Two of these connect a small lamp circuit across a fuse, one on each cap, so 600,000 are needed a year. The current is under 1 mA, but contact must be sure and the fuse must still slide in by fingertip.

The feeler is fixed on a flat plastic face, which is the datum, with distances measured along the fuse from its middle. A 1.3 mm stud at 5.7 mm holds it, and a rib ends at 3.95 mm. A 0.5 mm lamp or resistor lead comes through the face beside the stud, 2.2 mm to the side, for soldering.

The cap's surface lies 7.85 mm from the face and covers 9 to 19 mm from the middle. The way to it is a slot 2.7 mm wide that ends at 18 mm. Fuses slide past lengthwise, from either direction as seen by the feeler. It should press with about 1 N.

A soft, lasting spring that also solders well suggests phosphor bronze strip, stamped and tinned. It is 0.3 mm thick.

The foot is 3.4 x 6.2 mm, with one hole for the stud and one for the lead. Its inner edge lies along the rib, so a single stud is enough to keep it square. From the outer edge a 2 mm wide arm rises toward the fuse, turns along it and ends in a rounded knee at about 14 mm from the middle, well within the cap. Both sides of the knee slope away, so a fuse can slide over it in either direction.

Free, the knee stands 0.5 mm inside the cap's place. The bent arm is long for the room it has and gives about 2 N/mm, so it presses with 0.5 x 2 = 1 N. Where the arm leaves the foot, with a lever of about 6.8 mm, the stress is 1 x 6.8 / 0.03 = 230 MPa, well within hard bronze.

CAD program (build123d, mm):

```python
"""Feeler. Presses on a cap of the cartridge and feeds the lamp.
The plastic face lies at X = 42.8, with the cartridge toward -X; Y runs along the cartridge from its middle."""

from build123d import *

FEELER = [3.9, (90, 1.1), 4.2, (-68, 1.1), 4.4, (-49, 1.1), 2.3]  # its knee stands 0.5 into the cap's place
WEB_X = 42.8
FEELER_T = 0.3
FEELER_W = 2
FOOT_W = 6.2
FOOT_L = 3.4
FEELER_GAP = 8
STUD_D = 1.3
STUD_Y = (FEELER_GAP + FOOT_L) / 2
LEAD_D = 0.5
LEAD_Z = 2.2
SUB = Mode.SUBTRACT
FRONT = Plane.YZ  # sketch in (Y, Z), extrude along X


def disc(centre, diameter):
    with BuildSketch() as sketch, Locations(centre):
        Circle(diameter / 2)
    return sketch.sketch


def bent(start, heading, runs):
    """The middle line of a bent strip or wire."""
    with BuildLine() as line:
        for run in runs:
            if isinstance(run, tuple):
                edge = JernArc(start, heading, run[1], run[0])
            else:
                edge = Line(start, Vector(start) + Vector(heading) * run)
            start, heading = edge @ 1, edge % 1
    return line.wire()


with BuildPart() as feeler:
    with BuildSketch():
        trace(bent((WEB_X - FEELER_T / 2, FEELER_GAP / 2), (0, 1), FEELER), FEELER_T)
    extrude(amount=FEELER_W / 2, both=True)
    with BuildSketch(FRONT.offset(WEB_X)), Locations((STUD_Y, 0)):
        Rectangle(FOOT_L, FOOT_W)
    extrude(amount=-FEELER_T)
    with BuildSketch(FRONT.offset(WEB_X)):
        add([disc((STUD_Y, 0), STUD_D + 0.1), disc((STUD_Y, LEAD_Z), LEAD_D + 0.1)])
    extrude(amount=-FEELER_T, mode=SUB)

result = feeler.part
```
